This is the roof of a palm-sized quadcopter, 100,000 a year. Millimetres from the craft's centre at floor level: x left, y aft, z up.

Lower half: z 15.5, ellipse 42 x 56; 1.2 x 4 screws rise from heads at z 14.2 at (±7,-23.2), (±12.5,19). Arm necks, 4.8 wide and 4.6 high, lie on the diagonals inside radius 24, z 13.16 there, falling outward 19°. Tail door: top z 21.4, behind y 22.3; 1.6 pin on a 2.2 knuckle at (11.8,22.2), z 18.5-20.1; finger tab from y 22.3, x -15.3 to -11.8, z 14-17; its sprung barb, 6 wide at x -3, crests at z 22.1, y 18.9.

A 1 mm black trim, glued in and with 2.2 holes for the wing's posts, lies flush. Outer edge through (13,-29), (17.4,-9.5), (12.8,3), (10.6,29); inner through (0,-26.4), (12.7,-8.5), (9.3,11), (0,18.2). Its lower edge climbs from z 17.2 at y -23.1 through 21.6 at y -14.5 to 24 at y -4, and lies at z 21.55 over the door. Lens pegs: 0.9, at (±13.5,-13.3). Headlamps at (±10,-13.8,23.5) shine outward, 40° forward. A wing's 2 mm posts stand at (±6,20.3), feet z 23.2, and bring 10 N rearward from z 31. Stay below z 40.

One piece has to close the body, clamp four arms and carry the trim, lenses and wing. ABS, injection moulded and drawn upward, forms all those seats at once, and a dome 17 mm high stays well under the height limit.

The trim lies in a recess 1 mm deep. A plain 1 mm wall would vanish there, so the inside steps in and keeps 1.2 mm beneath it. The seats over the arm necks are 0.04 mm tight, so the closing screws squeeze the arms.

The screws find 0.9 mm pilots in 2.9 mm bosses, with 2.7 mm of thread above the seam. Behind the barb hangs a rib with its edge at z 21.55, which overlaps the crest by 0.55 mm. The door's pin turns in a 1.8 mm eye tied to the nearest screw boss.

The wing's posts get 2.2 mm blind sockets, and each headlamp a 5.6 x 3 mm window. The sockets have about 1 mm of wall in front and at the sides. Aft, where the 10 N pushes, the sloping recess leaves them only 0.8 mm deep, and the wall thins from 0.8 mm at the foot to nothing. The shell must not carry the wing alone there: the posts have to be glued into the trim's holes as well as into the sockets.

The model, in CadQuery:

```python
"""Upper shell."""

import cadquery as cq
from math import hypot, radians, tan

WALL = 1
DRAFT = 1
PLAY = 0.1  # each side, where moulded edges slip together
SQUEEZE = 0.04  # each side, where screwed halves clamp an arm
LEAD_IN = 0.3
FAR = 40  # reach of a cut that runs right through
BODY_L, BODY_W = 56, 42
SEAM = 15.5
CROWN = 17  # above the seam
PANEL_RISE = 0.3
PANEL = [(0, -26.4), (3.6, -25.6), (6.7, -23.3), (9.2, -19.3), (11.3, -14.3), (12.7, -8.5), (11.9, -4.2), (10.4, 0.5), (9.6, 5.5), (9.3, 11), (8.2, 15), (4.8, 17.5), (0, 18.2)]
TRIM_EDGE = [(13, -29), (15.5, -22), (17.3, -15), (17.4, -9.5), (16.4, -5.6), (14.2, -2), (12.8, 3), (11.9, 11), (11.4, 18.5), (11, 24), (10.6, 29)]
TRIM_SILL = [(-23.1, 17.2), (-20, 18.8), (-14.5, 21.6), (-9, 23.4), (-4, 24)]  # y, z: the trim's lower edge, from the nose back over the arms
TRIM_T, TRIM_BED = 1, 1.2  # the trim, and the shell's wall under it
LIGHT_AT, LIGHT_L, LIGHT_W, LIGHT_TURN = (12.1, -16.9), 5.6, 3, 68  # window under each lens
LENS_PEG = (13.5, -13.3)
LENS_PEG_D = 0.9
STRUT_X, STRUT_Y, STRUT_D, STRUT_FOOT = 6, 20.3, 2, 23.2
SHELL_SCREWS = [(7, -23.2), (-7, -23.2), (12.5, 19), (-12.5, 19)]
SHELL_SEAT = SEAM - 1.3
SCREW_L = 4
PILOT_D, PILOT_DEPTH = 0.9, SCREW_L + 0.5
BOSS_D = 2.9
SLOPE = 19  # of the arms
ARM_ROOT, ARM_Z = 24, 13.16
COLLAR_D, COLLAR_L, COLLAR_CORNER = 8.2, 4, 2.8
TENON_W, TENON_H, TENON_L, FLANGE_T = 4.8, 4.6, 3.6, 1  # square neck in the body
TAIL_Y = 22.1
DOOR_TOP = 21.4
DOOR_GAP = 0.15
TAIL_TOP = DOOR_TOP + DOOR_GAP
HINGE_X, HINGE_Y = 11.8, 22.2
KNUCKLE_D = 2.2
KNUCKLE_H = 6
EYE_D = 3.6
EYE_BORE = 1.8
EYE_H = 1.5
TAB_H = 3
LUG_AT, LUG_W, LUG_L = (-12.7, 21.2), 1.6, 2  # the door's finger tab shuts against it
TONGUE_ROOT = 24.4
TONGUE_WAY = 8.4
KEEPER_X, KEEPER_Y, KEEPER_W, KEEPER_T = -4.8, 19.2, 5, 1.2
CORNERS = [-45, -135, 135, 45]  # front left, front right, rear right, rear left
STRUTS = [(STRUT_X, STRUT_Y), (-STRUT_X, STRUT_Y)]
HINGE = (HINGE_X, HINGE_Y)
EYE_FACE = SEAM + KNUCKLE_H / 2 + DOOR_GAP


def block(x0, x1, y0, y1, z0, z1):
    return cq.Workplane().box(x1 - x0, y1 - y0, z1 - z0, centered=False).translate((x0, y0, z0))


def pin(at, tip, root, d, draft=DRAFT):
    """An upright boss or core pin, d across at the height of its tip and widening toward its root."""
    length = abs(root - tip)
    foot, way = cq.Vector(*at, tip), cq.Vector(0, 0, root - tip)
    if draft:
        solid = cq.Solid.makeCone(d / 2, d / 2 + length * tan(radians(draft)), length, foot, way)
    else:
        solid = cq.Solid.makeCylinder(d / 2, length, foot, way)
    return cq.Workplane(obj=solid)


def rib(at, tip, root, x, y, draft=DRAFT):
    """The same with a rectangular section, x by y at its tip."""
    grow = 2 * abs(root - tip) * tan(radians(draft))
    return (
        cq.Workplane(origin=(*at, tip))
        .rect(x, y)
        .workplane(offset=root - tip)
        .rect(x + grow, y + grow)
        .loft(ruled=True)
    )


def on_arm(part):
    """A part drawn about an arm's root, moved to the arm on +x."""
    return part.rotate((0, 0, 0), (0, 1, 0), SLOPE).translate((ARM_ROOT, 0, ARM_Z))


def at_corners(part):
    """A part on +x, turned to each of the four corners."""
    return cq.Workplane().newObject([part.rotate((0, 0, 0), (0, 0, 1), way).val() for way in CORNERS])


def both_sides(half):
    """A run of points on +x and its mirror image, in order round the outline."""
    return half + [(-x, y) for x, y in reversed(half) if x]


def grown(points, by, closed):
    """Points of an anticlockwise outline, moved outward."""
    last = len(points) - 1
    ends = [(points[k - 1], points[(k + 1) % (last + 1)]) if closed else (points[max(k - 1, 0)], points[min(k + 1, last)]) for k in range(last + 1)]
    return [(x + by * (b[1] - a[1]) / hypot(b[0] - a[0], b[1] - a[1]), y - by * (b[0] - a[0]) / hypot(b[0] - a[0], b[1] - a[1])) for (x, y), (a, b) in zip(points, ends)]


def egg(grow=0):
    """The body's half above the seam, grown outward."""
    half = cq.Solid.makeSphere(1, angleDegrees1=0, angleDegrees2=90).rotate(cq.Vector(0, 0, 0), cq.Vector(0, 0, 1), 90)
    stretch = cq.Matrix([[BODY_W / 2 + grow, 0, 0, 0], [0, BODY_L / 2 + grow, 0, 0], [0, 0, CROWN + grow, SEAM], [0, 0, 0, 1]])
    dome = max(half.transformGeometry(stretch).Faces(), key=lambda face: face.Area())
    rim = max(dome.Edges(), key=lambda edge: edge.Length())
    base = cq.Face.makeFromWires(cq.Wire.assembleEdges([rim]))
    return cq.Workplane(obj=cq.Solid.makeSolid(cq.Shell.makeShell([dome, base])).fix())


def panel_zone(grow=0):
    return cq.Workplane().spline(grown(both_sides(PANEL), grow, True), periodic=True, makeWire=True).extrude(FAR)


def trim_zone(grow=0):
    """The band round the top panel, seen from above."""
    edge = grown(TRIM_EDGE, grow, False)
    across = [(-x, y) for x, y in reversed(edge)]
    return (
        cq.Workplane()
        .spline(edge)
        .lineTo(*across[0])
        .spline(across)
        .close()
        .extrude(FAR)
        .cut(panel_zone(-grow))
    )


def sill(run, grow):
    """All that lies under a line along the flank, given by y and z."""
    run = [(y, z + grow) for y, z in run]
    return (
        cq.Workplane("YZ")
        .spline(run)
        .lineTo(run[-1][0], -1)
        .lineTo(run[0][0] - 5 - grow, -1)
        .close()
        .extrude(FAR, both=True)
    )


def ledges(grow=0):
    """What the trim's recess leaves standing: over the front arms and over the door."""
    return sill([(y - grow / 2, z) for y, z in TRIM_SILL], grow).union(block(-FAR, FAR, 0, FAR, -1, TAIL_TOP + grow))


def collars():
    """The four collars' parts above the seam."""
    r = COLLAR_D / 2
    flat = r - COLLAR_CORNER
    collar = (  # fuller above the axis, so that the lower shell draws
        cq.Workplane("YZ")
        .moveTo(-r, 0)
        .threePointArc((0, -r), (r, 0))
        .lineTo(r, flat)
        .tangentArcPoint((flat, r), relative=False)
        .lineTo(-flat, r)
        .tangentArcPoint((-r, flat), relative=False)
        .close()
        .extrude(-COLLAR_L)
        .faces(">X")
        .edges()
        .fillet(0.4)
    )
    return at_corners(on_arm(collar).intersect(block(-FAR, FAR, -FAR, FAR, SEAM, FAR)))


def tail_opening():
    """The room of the door, with draft away from the seam."""
    corners = [(TAIL_Y, SEAM), (TAIL_Y + (TAIL_TOP - SEAM) * tan(radians(DRAFT)), TAIL_TOP), (FAR, TAIL_TOP), (FAR, SEAM)]
    return cq.Workplane("YZ").polyline(corners).close().extrude(FAR / 2, both=True)


def eye(length=EYE_H):
    """The boss of a shell that takes one of the door's pins."""
    return pin(HINGE, EYE_FACE, EYE_FACE + length, EYE_D)


def knuckle_room():
    """From an eye to the seam; flat in front, where it leaves the screw's boss its wall."""
    behind = rib((HINGE_X, HINGE_Y - KNUCKLE_D / 2 - DOOR_GAP + EYE_D), EYE_FACE, SEAM - 1, 2 * EYE_D, 2 * EYE_D, 0.6)
    return pin(HINGE, EYE_FACE, SEAM - 1, EYE_D + PLAY).intersect(behind)


def pilot(at, seat):
    """The hole for a screw whose head bears at this height."""
    return pin(at, seat + PILOT_DEPTH, seat, PILOT_D, 0.5)


def upper_room():
    """The upper shell's hollow: its wall steps in under the trim."""
    step = (
        trim_zone(WALL)
        .cut(egg(-TRIM_T - TRIM_BED))
        .cut(ledges(-1.2 * WALL))
        .cut(block(-TONGUE_WAY, TONGUE_WAY, 0, FAR, 0, TAIL_TOP))
    )
    return egg(-WALL).cut(step)


def make_upper_shell():
    roof = SEAM + CROWN

    # recess for the trim
    recess = trim_zone().cut(egg(-TRIM_T)).cut(ledges())

    # the hollow, less what stands in it
    hollow = upper_room()
    for at in SHELL_SCREWS:
        hollow = hollow.cut(pin(at, SEAM, roof, BOSS_D))
    for at in STRUTS:
        hollow = hollow.cut(pin(at, STRUT_FOOT - WALL, roof, STRUT_D + 2 * PLAY + 2 * WALL))
    hollow = (
        hollow
        .cut(at_corners(rib((ARM_ROOT, 0), SEAM, roof, 1.5 * TENON_L - 2 * LEAD_IN, KEEPER_T)))  # bear on the arms' necks
        .cut(rib((KEEPER_X, KEEPER_Y + KEEPER_T / 2), TAIL_TOP, roof, KEEPER_W, KEEPER_T))
        .cut(rib((KEEPER_X, (KEEPER_Y + KEEPER_T / 2 + TONGUE_ROOT) / 2), TAIL_TOP, roof, WALL, TONGUE_ROOT - KEEPER_Y - KEEPER_T / 2))  # keeps the barb down as the door swings
        .cut(eye(CROWN))
        .cut(rib((HINGE_X + LEAD_IN, HINGE_Y - EYE_D / 2), EYE_FACE, roof, 2 * WALL, 1.5 * WALL))  # the eye is tied to its screw's boss
    )

    # seats of the arms' necks
    necks = at_corners(on_arm(cq.Workplane().box(2 * TENON_L + 2 * FLANGE_T, TENON_W + 2 * PLAY, TENON_H - 2 * SQUEEZE)))

    # light windows, and holes for the lenses' pegs
    windows = (
        cq.Workplane(origin=(0, 0, SEAM + 2 * WALL))
        .pushPoints([LIGHT_AT])
        .slot2D(LIGHT_L, LIGHT_W, LIGHT_TURN)
        .pushPoints([LENS_PEG])
        .circle(LENS_PEG_D / 2 + PLAY / 2)
        .extrude(CROWN)
    )

    shell = (
        egg(PANEL_RISE)
        .intersect(panel_zone(0.4))
        .union(egg())
        .union(collars())
        .union(rib(LUG_AT, SEAM + TAB_H / 2, SEAM, LUG_W, LUG_L))
        .cut(recess)
        .cut(hollow)
        .cut(tail_opening())
        .union(eye())
        .cut(pin(HINGE, EYE_FACE + EYE_H, EYE_FACE, EYE_BORE, 0))  # the hole for a pin, its lead-in, and the knuckle's room
        .cut(pin(HINGE, EYE_FACE + LEAD_IN, EYE_FACE, EYE_BORE, 30))
        .cut(knuckle_room())
        .cut(necks)
        .cut(windows)
        .cut(windows.mirror("YZ"))
    )
    for at in STRUTS:
        shell = shell.cut(pin(at, STRUT_FOOT, roof, STRUT_D + 2 * PLAY))
    for at in SHELL_SCREWS:
        shell = shell.cut(pilot(at, SHELL_SEAT))
    return shell


result = make_upper_shell()
```
